Left-hand door of a pair on the end of a machine cabinet; 12 a year. Datum: the hinge axis, 13 mm in front of the frame, and the door's lower edge.

The door covers the frame to a height of 1,850 mm. Its twin meets it 657 mm from the axis. Four lift-off hinges, whose bodies end 11 mm from the axis, hold the door's edge at mid-depth. Each has an M4 thread at 129, 672, 1,215 and 1,758 mm, and a 3.8 mm peg 20 mm higher.

It takes a snap-in pull for 1.5 mm sheet, body 43.8 x 123.8 x 18 mm, at hand height, and a 19 mm cam latch. The 62 mm cam must catch behind the frame's lowest rail, which ends 50 mm up.

An inductive sensor near the top, 19.5 mm in front of the frame, must detect the shut door from 3 mm. One person lifts it off.

The sensor sees steel best, and the pull needs 1.5 mm sheet, so the door is 1.5 mm DC01, cut by laser, folded and powder coated white. It weighs about 15 kg, which one person can lift off.

All four edges are folded back to a depth of 22 mm. This stiffens the sheet, gives the hinges an edge to bolt to and leaves room for the 18 mm pull. With the axis at mid-depth, the door stands 2 mm off the frame, and its skin lies 3 mm from the sensor. The bends have a 2 mm inside radius, with reliefs at the corners.

The door is 645 mm wide, from 11 to 656 mm, so it stops 1 mm short of the meeting line. The latch hole is 100 mm up; the cam then reaches down to 38 mm and overlaps the rail by 12 mm. The pull's cut-out is 44 x 124 mm, centred 1,094 mm up, near the free edge. With a single latch at the bottom, the upper free corner is held only by the door's own stiffness.

CAD program (CadQuery, mm):

```python
"""End door left."""

import cadquery as cq

SHEET = 1.5
DOOR_ZS, DOOR_DEEP, DOOR_BEND = (100, 1950), 22, 2
HINGE_SIDE = 11
HINGE_PEG, HINGE_SCREW = HINGE_FIXINGS = 44, 24  # each half has a peg and a screw
HINGE_ZS = [205 + 543 * k for k in range(4)]
END_DOOR = 645
END_PULL = (54, 1194)
LOW_LATCH = (45, 200)
PULL_CUT = (44, 124)
LATCH_D = 19


def folded(wide, long, deep, t, radius):
    """A sheet on z = 0, along Y, with its two long sides folded up."""
    inside = (
        cq.Workplane("XY", origin=(0, 0, t))
        .box(wide - 2 * t, long, deep, centered=(True, True, False))
        .edges("|Y and <Z")
        .fillet(radius)
    )
    return (
        cq.Workplane("XY")
        .box(wide, long, deep, centered=(True, True, False))
        .edges("|Y and <Z")
        .fillet(radius + t)
        .cut(inside)
    )


def tray(wide, long, deep, t=SHEET, radius=SHEET):
    """A sheet on z = 0 with four flanges folded up; the corners close to 0.3 and are relieved at the bends."""
    relief = radius + t + 0.5
    short = 2 * (t + 0.3)
    flanges = cq.Workplane("XY", origin=(0, 0, relief))
    sides = flanges.rarray(wide - t, 1, 2, 1).rect(t, long - short).extrude(deep - relief)
    ends = flanges.rarray(1, long - t, 1, 2).rect(wide - short, t).extrude(deep - relief)
    return (
        folded(wide, long - 2 * relief, deep, t, radius)
        .union(folded(long, wide - 2 * relief, deep, t, radius).rotate((0, 0, 0), (0, 0, 1), 90))
        .union(sides)
        .union(ends)
    )


wide = END_DOOR
high, face = DOOR_ZS[1] - DOOR_ZS[0], -DOOR_DEEP / 2
free_edge = HINGE_SIDE + wide

door = (
    tray(wide, high, DOOR_DEEP, radius=DOOR_BEND)
    .rotate((0, 0, 0), (1, 0, 0), -90)
    .translate((free_edge - wide / 2, face, high / 2))
)

front = cq.Workplane("XZ", origin=(0, face, 0))
pull = (
    front.center(free_edge - END_PULL[0], END_PULL[1] - DOOR_ZS[0])
    .rect(*PULL_CUT)
    .extrude(face)
    .edges("|Y")
    .fillet(2)
)
latch = (
    cq.Workplane("XZ", origin=(0, face, 0))
    .moveTo(free_edge - LOW_LATCH[0], LOW_LATCH[1] - DOOR_ZS[0])
    .circle((LATCH_D + 0.3) / 2)
    .extrude(face)
)
hinges = (
    cq.Workplane("YZ")
    .pushPoints([(0, z + rise - DOOR_ZS[0]) for z in HINGE_ZS for rise in HINGE_FIXINGS])
    .circle(4.2 / 2)
    .extrude(HINGE_SIDE + SHEET)
)

result = door.cut(pull).cut(latch).cut(hinges)
```
